Four driven wheels carry a rover through abrasive basalt dust. The hub joins axle and wheel, and the shaft seal runs on it.

Distances go outward from the outer wheel bearing's face.
- Bearing 20 x 42 x 12: touch the inner ring only.
- Axle: 20 mm, ending at 37 mm, with a 6 x 6 x 28 round-ended key from 5 to 33 mm that stands out 2.5 mm. An end screw and washer clamp the hub.
- Seal: 30 x 47 x 7, from 2 to 9 mm.
- Wheel: its PA12 web is 8 mm thick and starts at 28 mm, with a 40.2 mm centre hole and six M5 screws on a 60 mm circle.
- Torque: 25 N m peak.
- Radial load: 370 N, 38 mm out. In a skid turn, also 220 N sideways at the tread, 125 mm from the axis.
- Wheels come off often.
- Eight hubs a year.

All working faces are round and share one axis, so the hub is turned from aluminium 6061, then broached, drilled and tapped.

The inner end is 30 mm across: it presses on the bearing's inner ring and is the seal's running face. Dust under the lip will groove the bare aluminium in time, so the hub is a wearing part. At the keyway's corners 1.8 mm of wall remain there. A lead-in tapers this end from 30 down to 27 mm, 2.6 mm long, at 30 degrees to the axis; the seal's lip runs beyond it, about 4 mm out. A 0.5 mm chamfer would leave a flat 29 mm across, which overhangs the inner ring (about 27 mm) close to the bearing's own seal, and can cut the shaft seal's lip as the hub goes in. The taper thins the wall at the keyway's corners to 0.35 mm at the end face, but it is back to 1.8 mm before the key starts at 5 mm.

25 N m at 10 mm radius is 2500 N on the key. Over its straight 22 mm and 2.5 mm of height that makes 45 MPa.

The flange is 76 mm across and 10 mm thick, which gives the six M5 screws up to two diameters of thread. A 39.9 mm spigot centres the wheel to within 0.15 mm; the clamped faces pass torque and weight by friction while the screws are tight. At a friction of 0.2 that takes 1 kN from each screw, or 30 MPa under its head, where PA12 creeps; once the clamp fades, the spigot carries the weight and the screws the torque, 140 N each. In a skid turn 220 N at 125 mm tilt the wheel with 28 N m, which puts about 300 N on one screw. The hub ends at 38 mm, 1 mm beyond the axle, so that the end washer pulls on the hub.

The part in CadQuery (millimetres):

```python
"""Wheel hub. z runs outward along the axle; the outer wheel bearing's face is at z = 262."""

import cadquery as cq

EDGE = 0.5  # lead-in chamfer of turned ends and bores
HUB_PILOT, HUB_BOLTS = 40, (30, 6)  # six M5 on a 60 circle
HUB_START = 262
HUB_OUTSIDE = [(30, 280), (76, 290), (HUB_PILOT - 0.1, 300)]
HUB_BORE = 20
HUB_TAPER = (27, 2.6)  # lead-in for the seal's lip: diameter at the end face, no wider than the bearing's inner ring, and length
AXLE_KEY = (6, 28, 3.5, 2.8)


def make_wheel_hub():
    (journal_d, z1), (flange_d, z2), (pilot_d, z3) = HUB_OUTSIDE
    journal, flange, pilot, bore = journal_d / 2, flange_d / 2, pilot_d / 2, HUB_BORE / 2
    tip, length = HUB_TAPER

    # (radius, z) points, revolved about z
    outline = [
        (tip / 2, HUB_START),
        (journal, HUB_START + length),
        (journal, z1),
        (flange - EDGE, z1),
        (flange, z1 + EDGE),
        (flange, z2 - EDGE),
        (flange - EDGE, z2),
        (pilot, z2),
        (pilot, z3 - EDGE),
        (pilot - EDGE, z3),
        (bore + EDGE, z3),
        (bore, z3 - EDGE),
        (bore, HUB_START + EDGE),
        (bore + EDGE, HUB_START),
    ]
    hub = cq.Workplane("XZ").polyline(outline).close().revolve(360, (0, 0, 0), (0, 1, 0))

    keyway = cq.Workplane("XY", origin=(0, 0, HUB_START)).box(
        bore + AXLE_KEY[3], AXLE_KEY[0], z3 - HUB_START, centered=(False, True, False)
    )
    bolt_r, count = HUB_BOLTS
    bolts = (
        cq.Workplane("XY", origin=(0, 0, z1))
        .polarArray(bolt_r, 0, 360, count)
        .circle(5 / 2)
        .extrude(z2 - z1)
    )
    return hub.cut(keyway).cut(bolts)


result = make_wheel_hub()
```
